In a robot's wrist a 7 mm motor cable passes through a hollow gearbox whose 46 mm bore spins at up to 3,800 rpm, and this part keeps the cable off it. It stands in a 44.04 mm hole through the wrist housing's 16 mm wall; measured from that wall's outer face, the spinning bore runs from 2 to 98 mm and a fixed cover closes the space at 117 mm. The sleeve turns only with the wrist, carries no load but the cable's, and is needed twelve times a year.

The sleeve must pass the whole spinning bore and never touch it. I saw it from 50 x 5 mm tube in 6061-T6 aluminium and turn the outside to 44 mm, which fits the housing's hole and leaves 1 mm all round inside the 46 mm bore. Tube sold at 44 mm won't do: it varies by 0.1 mm or more either way, so it may not enter the 44.04 mm hole, or may lean in it by 0.14 / 12 x 98 = 1.1 mm and touch the bore. Turned to between 43.98 and 44 mm, it leans by 0.06 / 12 x 98 = 0.5 mm at most.

It is 115 mm long, and 12 mm of that sits in the wall. The rest carries it 5 mm past the end of the spinning parts, so the cable can't fall against their edge, and leaves 14 mm to the cover for the cable to turn aside.

The 2 mm wall leaves a 40 mm way, wide enough for a 7 mm cable to lie loosely and take the wrist's swing. The sleeve is bonded over its 12 mm in the wall; with no load on it, it needs no flange or screws. Two saw cuts, a turned outside and two rounded edges make the part.

The motor's 400 V cable bends over both ends of the 40 mm way and rubs there as the wrist swings. A sawn edge would cut into its sheath, so I round both edges by 1 mm, half the wall. The housing's 44.04 mm hole runs on 4 mm past the sleeve's inner end, and its edge there, only 2 mm further out, is drawn sharp. The cable bends over that as well, so I ask the housing's designer to have it rounded by 1 mm before the sleeve is bonded in.

The part in build123d (millimetres):

```python
"""Cable sleeve. z = 0 is its end inside the housing's wall, 12 mm short of the wall's outer face; z points toward the cover."""

from build123d import *

SLEEVE_D = 44
SLEEVE_WALL = 2
SLEEVE_L = 115
SLEEVE_ROUND = 1  # on the bore's edges, over which the cable bends
UP = (Align.CENTER, Align.CENTER, Align.MIN)


def lift(z):
    return Pos(0, 0, z)


def rod(d, low, high, place=Location(), mode=Mode.ADD):
    with Locations(place * lift(low)):
        Cylinder(d / 2, high - low, align=UP, mode=mode)


def bore(d, low, high, place=Location()):
    rod(d, low, high, place, Mode.SUBTRACT)


with BuildPart() as sleeve:
    rod(SLEEVE_D, 0, SLEEVE_L)
    bore(SLEEVE_D - 2 * SLEEVE_WALL, 0, SLEEVE_L)
    fillet(sleeve.edges().filter_by(GeomType.CIRCLE).sort_by(SortBy.RADIUS)[:2], SLEEVE_ROUND)

result = sleeve.part
```
